Only one of the two upper-arm links of this robot arm is driven, and this piece makes the other follow. The links' inner faces are 17.4 mm apart. Measured from the shoulder axis, both have slots 7.3 mm long and 3.3 mm wide at 26 and 65 mm. M3 screws enter 9 mm deep from the sides, at 36.5 mm on the left and 49.5 mm on the right. The elbow axis is at 80 mm; just short of it, a cable with a plug of 7.6 × 2.5 mm has to pass between the links. The shoulder motor can stall at 0.18 N m. Quantity: 500 a year, for dry indoor use.

Four tabs, 7 mm long, carry the drive across. They are 39 mm apart along the arm, so even the full stall moment puts only 0.18 / 0.039 = 4.6 N on each.

The screws hold the links on. Each runs into an open slot with a captive M3 nut, which spares the 3 mm edge a thread. A slot is 9.5 mm deep, more than half of the 17.4 mm width, so two in line would cut the web in half. With the screws staggered by 13 mm, 7.9 mm of sheet remains beyond the end of each slot.

The web starts at 21 mm and stops at 69.5 mm. That leaves 10.5 mm before the elbow axis for the cable and its plug. Two windows of 4 × 8.5 mm lie at 28 and 60 mm.

All of this is one flat outline in 3 mm cast acrylic, cut by laser.

CAD program (OpenSCAD, mm):

```openscad
// Arm web.

$fn = 96;

T = 3.0;  // cast acrylic
FIT = 0.3;  // play of a tab in its slot: the sheet varies by 0.24
TAB_LEAD = 0.4;  // chamfer that leads a tab in
CLEAR = 3.3;
NUT_AF = 5.5;
NUT_H = 2.4;
// captive nut and screw tip, from the plate's edge
NUT_DEPTH = 3.0;
NUT_SLOT_DEPTH = 9.5;
INSIDE = 8.7;  // from the arm's middle plane to each upper-arm link
WEB_FROM = 21.0;
WEB_TO = 69.5;
WEB_TABS = [26.0, 65.0];
WEB_TAB_L = 7.0;
LEFT_SCREW = 36.5;
RIGHT_SCREW = 49.5;
WEB_WINDOWS = [28.0, 60.0];
EPS = 0.01;

// A strip across a plate, whose two ends stand out as tabs.
module tabs(length, width) {
    hull() {
        square([length - 2 * TAB_LEAD, width], center = true);
        square([length, width - 2 * TAB_LEAD], center = true);
    }
}

module windows(length, width, spots) {
    for (x = spots)
        translate([x, 0])
            square([length, width], center = true);
}

// For a screw and its captive nut, from a plate's edge toward +x.
module nut_slot() {
    translate([-EPS, -CLEAR / 2])
        square([NUT_SLOT_DEPTH + EPS, CLEAR]);
    translate([NUT_DEPTH, -(NUT_AF + FIT) / 2])
        square([NUT_H + FIT, NUT_AF + FIT]);
}

linear_extrude(height = T)
    difference() {
        union() {
            translate([WEB_FROM, -INSIDE])
                square([WEB_TO - WEB_FROM, 2 * INSIDE]);
            for (x = WEB_TABS)
                translate([x, 0])
                    tabs(WEB_TAB_L, 2 * (INSIDE + T));
        }
        translate([LEFT_SCREW, -INSIDE])
            rotate(90)
                nut_slot();
        translate([RIGHT_SCREW, INSIDE])
            rotate(-90)
                nut_slot();
        windows(4, 8.5, WEB_WINDOWS);
    }
```
